- Top cover of a toy quadcopter. It closes the arms and holds the drives down.
- Datum: craft centre, seam plane z = 0, arms at 45°.
- Lower shell: its rim has arms 18.4 mm wide at the narrowest, pods of 16.3 mm radius centred 113.5 mm out, and a hull 63 × 116 mm. Ten tabs rise 1.6 mm inside it. 1.4 mm screws come up 51.5 and 85 mm out on each arm.
- Motors: 8.5 mm cans 97.8 mm out, tops at z = 14.4, leads arching above. They must not climb.
- Bearing tubes: 5.7 mm across, 112 mm out, tops at 14.4, with shoulders at 13.3 to be held down.
- Blade guards: roots land at z = 2, screws 127 mm out.
- Wiring at the centre reaches z = 9.
- Power switch: 8.6 × 4 mm, in an open pocket of the lower shell at the tail, y = 51.7 to 55.7, top at z = 0. It must not rise.
- Propellers sweep 67.5 mm radius above z = 24.
- Each rotor lifts 0.58 N.
- Warm motors need air.
- 100,000 a year.

The cover is wide, light and gets knocked, so I mould it in ABS with walls of about 0.9 mm. It parts at the seam, and the sides have 2° of draft.

The arm decks lie 8.5 mm above the seam. The motors stand taller than that, so each gets a tower of 14 mm diameter that reaches 20 mm above the seam, with five slots for air. Three ribs inside each tower end 0.3 mm above the can, so the motor cannot climb out of its seat.

A lower hump covers the bearing tube. Its roof lies on the tube's shoulders at 13.3 mm, and its 6 mm hole has a funnel below that finds the tube as the shells close. The pod steps down to z = 2 for the guard's root, with a solid block under the screw.

The canopy rises to 21.5 mm over the wiring. Inside corners have a 0.45 mm radius, half the wall.

The model, in build123d:

```python
"""Upper shell."""

from functools import cache
from math import asin, cos, degrees, radians, sin, tan
from build123d import *

ARM = 112  # centre to rotor axis
ARM_ANGLES = (315, 225, 135, 45)
WALL = 0.9
COVE = WALL / 2  # radius in the inside corners
DRAFT = 2
DECK = 8.5
POD_X, POD_R, POD_SWEEP = 1.5, 16.3, 125
ARM_EDGE = ((97, 10.4), (88, 9.3), (76, 9.4), (63, 10.4))
SIDE_BAY = ((49, 13), (36, 18), (25.8, 25.8))
END_BAY = ((53, 12.4), (48, 15.3), (45, 21), (41, 28), (35, 35))
SHOULDER = (7, 2.6, 4.2)
POD_BLEND = (88, 105)
PLINTH_R, PLINTH_TOP = (9, 14.2), DECK + 0.3  # the pod's flat top runs on round the tower: radii at motor and pod
VENTS, VENT_AT, VENT_PITCH, VENT_SIZE, VENT_SLANT = 4, (82, 4.6), 2.9, (4.6, 1.2), 80
ARM_RIBS = (((46, 0), (63, 0)), ((46.5, 4.4), (62, 2.4)), ((46.5, -4.4), (62, -2.4)))
HULL_PLAN = ((0, 57), (9, 56.9), (17, 56), (22.3, 51.5), (26, 39), (30, 21), (31.3, 2), (30, -16), (25.5, -33), (18, -47), (9.5, -56), (0, -59))
CROWN_Y, CROWN, TAIL_FULLNESS = 8, 21.5, 0.42
HULL_BLEND = 2 * WALL  # radius where canopy and hull meet the arms
VISOR_CORNER, VISOR_BROW, VISOR_SIDE, VISOR_DEPTH = (23.5, 8), -9, ((22, -10), (17, -28), (9, -42), (0, -46)), 0.8
CANOPY_SLOTS = (((12.4, 20), (22.3, 23)), ((10.8, 31.5), (20, 35.5)))
EYE, EYE_Z = ((18.3, -36), (15.3, -44.5), (9.3, -52), (8.6, -49.3), (13.6, -42.5), (17.3, -35.8)), 5
SPINE_Y, SPINE_W, SPINE_RISE = (17, 51), (15, 12), 0.5
FIN_Y, FIN_LENGTH, FIN_W, FIN_TOP = 37, 22, 5, CROWN
MODULE = 0.4
PINION_TEETH = 9
GEAR_TEETH = 62
MOTOR_X = -MODULE * (PINION_TEETH + GEAR_TEETH) / 2
MOTOR_L = 20
MOUNT_Z = -6.6
MOUNT_PLATE = 1
TUBE_D = 5.7
TUBE_PLAY = 0.3
MOTOR_Z = MOUNT_Z + MOUNT_PLATE
TOWER_R, TOWER_TOP, TOWER_CAP_R, TOWER_STEP = 7, 19, 5.9, 16
TOWER_LOBES, TOWER_SLOTS, TOWER_SLOT_W, TOWER_SLOT_Z = 8, 5, 1.4, 11.5
KEEPER_ANGLES, KEEPER_R, KEEPER_GAP = (0, 112.5, 247.5), 2.8, 0.3  # ribs in the tower that keep the motor down
HUMP_R, HUMP_TOP, HUMP_FOOT, HUMP_LEAN = 5.2, 14.2, 1.7, 50
SEAT_Z, SEAT_R, SEAT_EDGE = 2, 8.3, ((6.3, 10.5), (11.5, 19))
GUARD_SCREW_X = 15
PILOT_D = 1.1
CLEAR_D = 1.7
BOSS_D = 3.1
SHELL_SCREWS = (51.5, 85)
SWITCH_AT = (0, 55.7, -1.9)
SWITCH_SIZE = (8.6, 4, 3.8)
UP = (Align.CENTER, Align.CENTER, Align.MIN)
DOWN = (Align.CENTER, Align.CENTER, Align.MAX)
CUT, KEEP = Mode.SUBTRACT, Mode.INTERSECT
ARMS = [Rot(0, 0, a) for a in ARM_ANGLES]
ROTORS = [arm * Pos(ARM, 0) for arm in ARMS]
CEILING = DECK - WALL


def polar(r, angle, z=0):
    return Vector(r * cos(radians(angle)), r * sin(radians(angle)), z)


def ease(value, low, high):
    t = min(max((value - low) / (high - low), 0), 1)
    return t * t * (3 - 2 * t)


def stud(d, root, tip, draft=0.6):
    """A round boss or core pin along z, d across at its tip."""
    axis, length = Plane((0, 0, root), z_dir=(0, 0, tip - root)), abs(tip - root)
    return Solid.make_cone(d / 2 + length * tan(radians(draft)), d / 2, length, axis) if draft else Solid.make_cylinder(d / 2, length, axis)


def rib(x, y, root, tip, draft=0.6, radius=0):
    """A rib or block along z, x by y at its tip."""
    grow = abs(tip - root) * tan(radians(draft))
    with BuildPart() as block:
        for z, more in ((root, grow), (tip, 0)):
            with BuildSketch(Plane.XY.offset(z)):
                RectangleRounded(x + 2 * more, y + 2 * more, radius + more) if radius else Rectangle(x + 2 * more, y + 2 * more)
        loft(ruled=True)
    return block.part


def corners(part, way):
    """The sharp edges of a solid: its ridges (way 1) or its inside corners (way -1). A room's ridges are its shell's inside corners."""
    sides = {}
    for face in part.faces():
        for edge in face.edges():
            sides.setdefault(edge, []).append((face.normal_at(edge @ 0.5), edge % 0.5))
    return ShapeList(edge for edge, pair in sides.items() if len(pair) == 2 and way * pair[0][0].cross(pair[1][0]).dot(pair[0][1]) > 0.5)


def rounded(block, end, radius=COVE):
    """A block or core with the edge of its top (end 1) or its bottom (end -1) rounded."""
    with BuildPart() as part:
        add(block)
        fillet(part.faces().sort_by(Axis.Z)[-1 if end > 0 else 0].edges(), radius)
    return part.part


def coved(feature, z, way=1):
    """A boss or rib with a cove round its root, on a patch of the wall at z from which it rises (way 1) or hangs (way -1)."""
    size, level = feature.bounding_box(), z - way * 0.01
    with BuildPart() as part:
        add(feature)
        with Locations((size.center().X, size.center().Y, level)):
            Box(size.size.X + 4 * COVE, size.size.Y + 4 * COVE, COVE, align=DOWN if way > 0 else UP)
        fillet(corners(part.part, -1).filter_by_position(Axis.Z, level - 0.001, level + 0.001), COVE)
    return part.part


@cache
def bay_points(bay):
    """Points of the rim from one pod to the next, each with its inward normal."""
    pod = Vector(ARM + POD_X, 0) + polar(POD_R, POD_SWEEP)
    half = [(pod.X, pod.Y), *ARM_EDGE, *bay]
    rim = Edge.make_spline([Vector(*p) for p in half + [p[::-1] for p in half[-2::-1]]], [polar(1, POD_SWEEP + 90), polar(1, 180 - POD_SWEEP)], scale=False)
    return [(rim @ (k / 36), Vector(0, 0, 1).cross(rim % (k / 36))) for k in range(37)]


def fair(points, start, end):
    """A curve through evenly spaced points, with its headings at both ends."""
    ends = [polar((points[1] - points[0]).length, start), polar((points[-1] - points[-2]).length, end)]
    return Edge.make_spline(points, ends, parameters=list(range(len(points))), scale=False)


def frame_outline(z, on_arm, on_pod):
    """The outline of the cross at height z, drawn in from the rim."""
    edges, centre = [], Vector(ARM + POD_X, 0, z)
    for angle in ARM_ANGLES[::-1]:
        rim = bay_points(SIDE_BAY if angle % 180 == 135 else END_BAY)
        points = [p + inward * (on_arm + (on_pod - on_arm) * ease(p.length, *POD_BLEND)) + Vector(0, 0, z) for p, inward in rim]
        pod = [centre + polar(POD_R - on_pod, POD_SWEEP * k / 8) for k in range(-8, 9)]
        edges += [fair(pod, 90 - POD_SWEEP, 90 + POD_SWEEP).rotate(Axis.Z, angle), fair(points, 90 + POD_SWEEP, 180 - POD_SWEEP).rotate(Axis.Z, angle)]
    return Wire(edges)


@cache
def hull_points():
    """Points of the hull's rim from tail to nose, each with its inward normal."""
    rim = Edge.make_spline([Vector(*p) for p in HULL_PLAN], [polar(1, 0), polar(1, 180)], scale=False)
    return [(rim @ (k / 28), (rim % (k / 28)).cross(Vector(0, 0, 1))) for k in range(29)]


def hull_outline(z, inset, size=1):
    """The hull's outline at height z, shrunk toward the crown; the tail stays fuller than the nose."""
    crown = Vector(0, CROWN_Y)
    points = [crown + (p + inward * inset - crown) * size ** (1 - TAIL_FULLNESS * ease(p.Y, 0, 55)) + Vector(0, 0, z) for p, inward in hull_points()]
    return Wire([fair(points, 0, 180), fair([Vector(-p.X, p.Y, z) for p in points[::-1]], 180, 0)])


def half_body(outline, height, rounding, wall):
    """A drafted side from the seam, then a rounded edge up to a flat face. With a wall: the room inside."""
    on_arm, on_pod, rise = (size - wall for size in rounding)
    way, knee, lean = height / abs(height), abs(height) - rounding[2], tan(radians(DRAFT))
    turns = [radians(13 * k) for k in range(7)]
    steps = [(0, 0)] + [(knee + rise * sin(t) / sin(turns[-1]), (1 - cos(t)) / (1 - cos(turns[-1]))) for t in turns]
    wires = [outline(way * z, wall + lean * z + share * on_arm, wall + lean * z + share * on_pod) for z, share in steps]
    return Solid.make_loft(wires[:2], ruled=True).fuse(Solid.make_loft(wires[1:]))


@cache
def frame(height, rounding, wall=0):
    return half_body(frame_outline, height, rounding, wall)


@cache
def canopy(wall=0):
    turns = [radians(5 + 8.2 * k) for k in range(11)]
    low, high = sin(turns[0]), sin(turns[-1])
    return Solid.make_loft([hull_outline((CROWN - wall) * (sin(t) - low) / (high - low), wall, cos(t) / cos(turns[0])) for t in turns])


def hollowed(outside, room):
    """The shell between a body and the room in it, both open at the seam."""
    on_seam = lambda face: face.geom_type == GeomType.PLANE and abs(face.center().Z) < 1e-4
    rim = Sketch([f for f in outside.faces() if on_seam(f)]).cut(*[f for f in room.faces() if on_seam(f)])
    return Solid(Shell([f for f in (*outside.faces(), *room.faces()) if not on_seam(f)] + list(rim.faces())))


def seat_plan(grow):
    """The step in a pod that takes the guard's root."""
    (x0, y0), (x1, y1) = SEAT_EDGE
    with BuildSketch() as plan:
        Polygon((x0, -y0), (x1, -y1), (2 * y1, -y1), (2 * y1, y1), (x1, y1), (x0, y0), align=None)
        Circle(SEAT_R, mode=CUT)
        if grow:
            offset(amount=grow, kind=Kind.INTERSECTION)
    return plan.sketch


def visor_plan(grow=0):
    """The visor's panel, seen from above."""
    x, y = VISOR_CORNER[0] + grow, VISOR_CORNER[1] + 2 * grow
    side = [(u + grow * (u > 0), v - grow * (v < -30)) for u, v in VISOR_SIDE]
    with BuildSketch() as plan:
        with BuildLine():
            Spline((x, y), *side, *[(-u, v) for u, v in side[-2::-1]], (-x, y))
            ThreePointArc((-x, y), (0, VISOR_BROW + grow), (x, y))
        make_face()
    return plan.sketch


def plinth(wall=0):
    """The pod's flat top, a teardrop that takes in the tower. With a wall: the room inside."""
    small, large = Vector(MOTOR_X, 0), Vector(POD_X, 0)
    turn = 90 + degrees(asin((PLINTH_R[1] - PLINTH_R[0]) / (POD_X - MOTOR_X)))

    def outline(z):
        near, far = (r - wall + (PLINTH_TOP - z) * tan(radians(DRAFT)) for r in PLINTH_R)
        a, b = [small + polar(near, angle, z) for angle in (turn, 180, -turn)], [large + polar(far, angle, z) for angle in (-turn, 0, turn)]
        return Wire([Edge.make_three_point_arc(*a), Edge.make_line(a[-1], b[0]), Edge.make_three_point_arc(*b), Edge.make_line(b[-1], a[0])])

    return Solid.make_loft([outline(SHOULDER[2] - 1.5), outline(PLINTH_TOP - wall)], ruled=True)


def tower():
    """Motor tower with its crown, and the hump that covers the mount."""
    with BuildPart() as part:
        with Locations((MOTOR_X, 0)):
            add(stud(2 * TOWER_R, SHOULDER[2], TOWER_TOP, 1))
        fillet(part.edges().sort_by(Axis.Z)[-1], 0.8)
        add(plinth())
        fillet(corners(part.part, -1), COVE)
        with Locations((MOTOR_X, 0, TOWER_TOP - 0.5)):
            with PolarLocations(TOWER_R - 1.9, TOWER_LOBES, 180 / TOWER_LOBES):
                Sphere(1.5)
        for r, rise, lean in ((HUMP_R, HUMP_TOP - PLINTH_TOP, DRAFT), (HUMP_R - 0.3, HUMP_FOOT, HUMP_LEAN)):
            with BuildSketch(Plane.XY.offset(PLINTH_TOP)):
                SlotCenterPoint((MOTOR_X / 2, 0), (0, 0), 2 * (r + rise * tan(radians(lean))))
            extrude(amount=rise, taper=lean)
    return part.part


@cache
def upper_outside():
    with BuildPart() as part:
        add(canopy())
        add(frame(DECK, SHOULDER))
        fillet(corners(part.part, -1), HULL_BLEND)
        with BuildPart(mode=CUT):
            extrude(visor_plan().moved(Pos(0, 0, SHOULDER[2])), amount=CROWN, dir=(0, 0, 1))
            add(canopy(VISOR_DEPTH), mode=CUT)
        with BuildPart():
            with BuildSketch(Plane.XY.offset(DECK + 1)):
                Polygon(*[(side * SPINE_W[k] / 2, SPINE_Y[k]) for side, k in ((1, 0), (1, 1), (-1, 1), (-1, 0))], align=None)
            extrude(amount=CROWN)
            add(canopy(-SPINE_RISE), mode=KEEP)
            add(canopy(0.5), mode=CUT)
        with BuildPart():
            for z, length, width, y in ((FIN_TOP - 5, FIN_LENGTH, FIN_W, FIN_Y - 2), (FIN_TOP, 4, 1.2, FIN_Y + 3)):
                with BuildSketch(Plane.XY.offset(z)):
                    with Locations((0, y)):
                        SlotOverall(length, width, rotation=90)
            loft(ruled=True)
            add(canopy(0.3), mode=CUT)
        with BuildPart(mode=Mode.PRIVATE) as ribs:
            with BuildSketch(Plane.XY.offset(DECK - 0.5)):
                for (s0, w0), (s1, w1) in ARM_RIBS:
                    Polygon((s0, w0 - 1.1), (s1, w1 - 0.6), (s1, w1 + 0.6), (s0, w0 + 1.1), align=None)
            extrude(amount=1.1, taper=12)
        with Locations(*ARMS):
            add(ribs.part)
        with Locations(*ROTORS):
            add(tower())
    return part.part


@cache
def upper_openings():
    """All that the mould's cavity cuts into the upper shell."""
    with BuildPart() as pod:
        extrude(seat_plan(0).moved(Pos(0, 0, SEAT_Z)), amount=DECK, taper=-DRAFT)
        fillet(pod.faces().sort_by(Axis.Z)[0].edges(), COVE)
        with Locations((GUARD_SCREW_X, 0)):
            add(stud(CLEAR_D, SEAT_Z + 1, 0, 0))
        add(stud(TUBE_D + TUBE_PLAY, HUMP_TOP + 1, HUMP_TOP - WALL, 0))
        with Locations((MOTOR_X, 0)):
            with PolarLocations(TOWER_CAP_R + 1.2, TOWER_SLOTS, 90, 180, endpoint=True):
                add(rib(2, TOWER_SLOT_W, TOWER_TOP + 2, TOWER_SLOT_Z, 2.5))
        with BuildSketch(Plane.XY.offset(DECK + 1)):
            for side in (1, -1):
                with Locations((VENT_AT[0] - ARM, side * VENT_AT[1])):
                    with GridLocations(VENT_PITCH, 0, VENTS, 1):
                        SlotOverall(*VENT_SIZE, rotation=side * VENT_SLANT)
        extrude(amount=-4.2)
    with BuildPart() as top:
        with BuildSketch(Plane.XY.offset(DECK + 2)):
            for inner, outer in CANOPY_SLOTS:
                for side in (1, -1):
                    a, b = Vector(side * inner[0], inner[1]), Vector(side * outer[0], outer[1])
                    SlotCenterPoint((a + b) / 2, b, 1.4)
        extrude(amount=CROWN)
        add(canopy(WALL + 0.05), mode=CUT)
        with BuildSketch(Plane.XY.offset(EYE_Z)):
            Polygon(*EYE[::-1], align=None)
            mirror(about=Plane.YZ)
        extrude(amount=CROWN, dir=(0, 0, 1), taper=-3)
        add(canopy(WALL + VISOR_DEPTH + 0.2), mode=CUT)
    return [*top.part.solids(), *(place * s for place in ROTORS for s in pod.part.solids())]


@cache
def upper_room():
    """The inside of the upper shell, less its bosses and ribs."""
    inner, eave = HUMP_R - WALL, PLINTH_TOP - WALL
    with BuildPart() as seat:
        extrude(seat_plan(WALL).moved(Pos(0, 0, SEAT_Z - WALL)), amount=DECK, taper=-DRAFT)
    with BuildPart() as pod_room:
        add(rounded(plinth(WALL), 1))
        add(coved(seat.part, eave, -1), mode=CUT)
        with Locations((MOTOR_X, 0)):
            add(rounded(stud(2 * (TOWER_R - WALL) + 0.2, SHOULDER[2] - 1, TOWER_STEP), 1))
            add(rounded(stud(2 * (TOWER_CAP_R - WALL) + 0.2, TOWER_STEP, TOWER_TOP - WALL), 1))
        with Locations((MOTOR_X / 2 + 1, 0)):
            add(rounded(rib(2 * inner - MOTOR_X - 2, 2 * inner, CEILING - 1, HUMP_TOP - WALL, 2, inner - 0.01), 1))
        with BuildSketch(Plane.XY.offset(eave - 0.1)):  # the wall follows the hump's foot
            SlotCenterPoint((MOTOR_X / 2, 0), (0, 0), 2 * (TOWER_R - WALL + 0.1))
        extrude(amount=HUMP_FOOT + 0.2, taper=HUMP_LEAN)
        mouth = (TUBE_D + TUBE_PLAY) / 2
        with Locations((0, 0, HUMP_TOP - WALL)):  # this funnel finds the mount's tube as the shells close
            Cone(mouth + 0.5, mouth - 0.1, 0.6, align=UP)
        for angle in KEEPER_ANGLES:
            with Locations(Location((MOTOR_X, 0), angle) * Pos(KEEPER_R + 2, 0)):
                add(coved(rib(4, 0.8, TOWER_TOP, MOTOR_Z + MOTOR_L + KEEPER_GAP), TOWER_TOP - WALL, -1), mode=CUT)
    with BuildPart() as bosses:
        with Locations((GUARD_SCREW_X + 1.2, 0)):
            add(rib(BOSS_D + 2.6, BOSS_D + 0.4, SEAT_Z, 0, radius=1.6))
        with Locations(*[(s - ARM, 0) for s in SHELL_SCREWS]):
            add(coved(stud(BOSS_D, DECK, 0), CEILING, -1))
            add(stud(PILOT_D, 0, CEILING - 1, 0), mode=CUT)
    with BuildPart() as backing:
        extrude(visor_plan(1).moved(Pos(0, 0, SHOULDER[2])), amount=CROWN, dir=(0, 0, 1))
        add(canopy(WALL + VISOR_DEPTH), mode=CUT)
    with BuildPart() as room:
        add(frame(DECK, SHOULDER, WALL))
        add(canopy(WALL))
        with Locations((0, SWITCH_AT[1] - 0.5)):  # this rib keeps the switch in its pocket
            add(rib(0.9, SWITCH_SIZE[1] + 2, CROWN, 0), mode=CUT)
        with Locations(*ROTORS):
            add(seat.part, mode=CUT)
        fillet(corners(room.part, 1).filter_by_position(Axis.Z, 0.5, DECK), COVE)
        add(backing.part, mode=CUT)
        with Locations(*ROTORS):
            add(pod_room.part)
            add(bosses.part, mode=CUT)
    return room.part


@cache
def make_upper_shell():
    with BuildPart() as shell:
        add(hollowed(upper_outside(), upper_room()))
        add(upper_openings(), mode=CUT)
    return shell.part


result = make_upper_shell()
```
